- Eight assay wells in a row at 9 mm pitch, removable from a frame. 12,000,000 a year; moulds without side slides.
- Each well takes 300 µl with 10% spare and is read vertically by light.
- Datum: strip centre, bench at z = 0, front at −y. The next strips are 9 mm away.
- Frame pockets: at least 7.95 mm square at z 6.5. In four of them, two pads stand 7.52 apart at z 6.5 and lean out 1.76° up to z 8. Ribs 1 mm wide between the wells end at z 8.
- End walls reach z 11.8, with fingernail room in front down to z 11. The back slot is 7.2 wide. Room ends at y ±40.9.
- An adhesive film seals the wells at z 14.35, pressed on with 30 N and peeled at 0.1 N per mm of contact.
- Another plate may rest at z 13.8 over the ends.
- Grip: 0.1 mm tight on the pads.

Light and samples call for clear medical polystyrene, moulded on polished pins. Each bore tapers from 6.8 to 6.1 mm over 11.4 mm and holds 370 µl above a flat 0.65 mm floor.

The lower wall is also 0.65 mm, which makes the well 7.62 mm across at z 6.5: 0.1 mm more than the pads' gap. Its outside has the pads' own 1.76° taper, so they bear flat.

Webs 6 mm high join the wells and land on the ribs at z 8. They alone set the height, since both tabs clear the walls by 0.2 mm. The 30 N therefore goes straight into the ribs.

Each rim is a flat land 0.76 mm wide, 0.35 mm above the webs, so the film grips only the rims.

The front half ring gives a nail its hold and stops at z 13.8. The back tab is square and 6.8 mm wide, to fit its slot. The mould parts at the tabs' underside, with at least 1° of draft on the walls, so it needs no slides.

CAD program (CadQuery, mm):

```python
"""Well strip."""

import math
import cadquery as cq

PLATE_H = 14.35
PITCH = 9
ROWS = 8
DECK_Z = 13.8
STEP_Z = 11.8
DRAFT = 1
GRID_Z = 8
RIM_D, MOUTH_D = 8.4, 6.8
TAB_GAP = 0.2  # the tabs clear the frame, so only the webs set the rims' height
STRIP_L = 81.4  # over both tabs: within the frame's long walls
RING_D, RING_W = 7.8, 1.5  # front tab
TAB_W, TAB_T, TAB_R = 6.8, 1.5, 1.2  # back tab, and the radius at both tabs' roots
FLOOR_D, FLOOR_R, WELL_DEPTH = 6.1, 0.25, 11.4  # 370 microlitres
WELL_T, FOOT_R = 0.65, 0.6  # floor and lower wall; the wall thickens from the grid up to the rim
WEB_W, WEB_R, WEB_Z = 2, 0.35, 14
ROW_Y = [(j - (ROWS - 1) / 2) * PITCH for j in range(ROWS)]
FLOOR_Z = PLATE_H - WELL_DEPTH
FOOT_Z = FLOOR_Z - WELL_T
TAB_Z = STEP_Z + TAB_GAP
RING_Y = (RING_D - STRIP_L) / 2
RING_H = DECK_Z - TAB_Z  # level with the decks, which carry the next plate in a stack
WELL_SLOPE = (MOUTH_D - FLOOR_D) / 2 / WELL_DEPTH


def bore_d(z):
    return FLOOR_D + 2 * WELL_SLOPE * (z - FLOOR_Z)


def neck_d(z):
    """The outside of a well where it stands in the grid."""
    return bore_d(z) + 2 * WELL_T


def draft_inset(height):
    """How far a drafted wall leans in over that height."""
    return height * math.tan(math.radians(DRAFT))


def joint(a, b):
    """The outward direction where an outline leaves round a for round b, and the straight run between them."""
    dx, dy, dr = b[0] - a[0], b[1] - a[1], a[2] - b[2]
    run = math.sqrt(max(dx**2 + dy**2 - dr**2, 0))
    if run < 1e-5:
        run = 0  # the rounds touch
    return math.atan2(dy, dx) - math.atan2(run, dr), run


def drafted(rounds, height, inset):
    """An outline at the tabs' underside, raised or sunk by that height to its inset copy.

    The outline runs counterclockwise over rounds (x, y, radius); a hollow round has a negative radius.
    """
    (z0, inset0), (z1, inset1) = sorted([(TAB_Z, 0), (TAB_Z + height, inset)])
    following = rounds[1:] + rounds[:1]
    joints = [joint(a, b) for a, b in zip(rounds, following)]
    faces = []
    for i, (a, b) in enumerate(zip(rounds, following)):
        x, y, r = a
        angle, run = joints[i]
        start, end = math.degrees(joints[i - 1][0]), math.degrees(angle)
        if r < 0:
            start, end = end + 180, start + 180
        wedge = cq.Solid.makeCone(
            abs(r - inset0),
            abs(r - inset1),
            z1 - z0,
            cq.Vector(x, y, z0),
            cq.Vector(0, 0, 1),
            (end - start) % 360,
        ).rotate(cq.Vector(x, y, 0), cq.Vector(x, y, 1), start)
        faces += [f for f in wedge.Faces() if f.geomType() == "CONE"]
        if run:
            corners = [
                cq.Vector(cx + (cr - lean) * math.cos(angle), cy + (cr - lean) * math.sin(angle), z)
                for (cx, cy, cr), lean, z in ((a, inset0, z0), (b, inset0, z0), (b, inset1, z1), (a, inset1, z1))
            ]
            faces.append(cq.Face.makeFromWires(cq.Wire.makePolygon(corners, close=True)))
    for z in (z0, z1):
        rim = [e for f in faces for e in f.Edges() if abs(e.Center().z - z) < 1e-5]
        faces.append(cq.Face.makeFromWires(cq.Wire.assembleEdges(rim)))
    return cq.Workplane(obj=cq.Solid.makeSolid(cq.Shell.makeShell(faces)))


def ring_root(from_ring, from_well):
    """The point to the right at those distances from the centres of the ring and the first well."""
    gap = ROW_Y[0] - RING_Y
    y = (gap**2 + from_ring**2 - from_well**2) / (2 * gap)
    return math.sqrt(from_ring**2 - y**2), RING_Y + y


def at_wells(body):
    return cq.Workplane().rarray(PITCH, PITCH, 1, ROWS).eachpoint(lambda loc: body.val().moved(loc))


# Webs between the wells: they stop on the frame's cross ribs
web_x = WEB_W / 2 + WEB_R
web_y = math.sqrt((RIM_D / 2 + WEB_R) ** 2 - web_x**2)
right_side = []
for row_y in ROW_Y[:-1]:
    right_side += [
        (0, row_y, RIM_D / 2),
        (web_x, row_y + web_y, -WEB_R),
        (web_x, row_y + PITCH - web_y, -WEB_R),
    ]
chain = right_side + [(-x, -y, r) for x, y, r in right_side]

# Ring at the front
root_x, root_y = ring_root(RING_D / 2 + TAB_R, RIM_D / 2 + TAB_R)
ring = [
    (0, RING_Y, RING_D / 2),
    (root_x, root_y, -TAB_R),
    (0, ROW_Y[0], RIM_D / 2),
    (-root_x, root_y, -TAB_R),
]
hole_x, hole_y = ring_root(RING_D / 2 - RING_W - TAB_R, RIM_D / 2 + TAB_R)
ring_hole = [
    (0, RING_Y, RING_D / 2 - RING_W),
    (hole_x, hole_y, TAB_R),
    (0, ROW_Y[0], -RIM_D / 2),
    (-hole_x, hole_y, TAB_R),
]

# Square tab at the back
tab_x = TAB_W / 2 + TAB_R
tab_y = ROW_Y[-1] + math.sqrt((RIM_D / 2 + TAB_R) ** 2 - tab_x**2)
tab = [
    (0, ROW_Y[-1], RIM_D / 2),
    (tab_x, tab_y, -TAB_R),
    (TAB_W / 2 - TAB_R, STRIP_L / 2 - TAB_R, TAB_R),
    (TAB_R - TAB_W / 2, STRIP_L / 2 - TAB_R, TAB_R),
    (-tab_x, tab_y, -TAB_R),
]

# The collars' flat rims are the lands that the film seals on
collar = (
    cq.Workplane("XZ")
    .polyline(
        [
            (0, TAB_Z),
            (RIM_D / 2, TAB_Z),
            (RIM_D / 2 - draft_inset(PLATE_H - TAB_Z), PLATE_H),
            (0, PLATE_H),
        ]
    )
    .close()
    .revolve(360, (0, 0, 0), (0, 1, 0))
)

# The part of a well that stands in the grid
foot = (
    cq.Workplane("XZ")
    .polyline([(0, FOOT_Z), (neck_d(FOOT_Z) / 2, FOOT_Z), (neck_d(GRID_Z) / 2, GRID_Z), (0, GRID_Z)])
    .close()
    .revolve(360, (0, 0, 0), (0, 1, 0))
    .faces("<Z")
    .edges()
    .fillet(FOOT_R)
)

# The inside of a well, from its flat floor up
well_room = (
    cq.Workplane("XZ")
    .polyline([(0, FLOOR_Z), (FLOOR_D / 2, FLOOR_Z), (MOUTH_D / 2, PLATE_H), (0, PLATE_H)])
    .close()
    .revolve(360, (0, 0, 0), (0, 1, 0))
    .faces("<Z")
    .edges()
    .fillet(FLOOR_R)
)

front = drafted(ring, RING_H, draft_inset(RING_H)).cut(drafted(ring_hole, RING_H, -draft_inset(RING_H)))

# From the collars down to the grid, the wall thins to that of the foot
strip = (
    drafted(chain, GRID_Z - TAB_Z, (RIM_D - neck_d(GRID_Z)) / 2)
    .union(drafted(chain, WEB_Z - TAB_Z, draft_inset(WEB_Z - TAB_Z)))
    .union(front)
    .union(drafted(tab, TAB_T, draft_inset(TAB_T)))
    .union(at_wells(collar))
    .union(at_wells(foot))
    .cut(at_wells(well_room))
)

result = strip
```
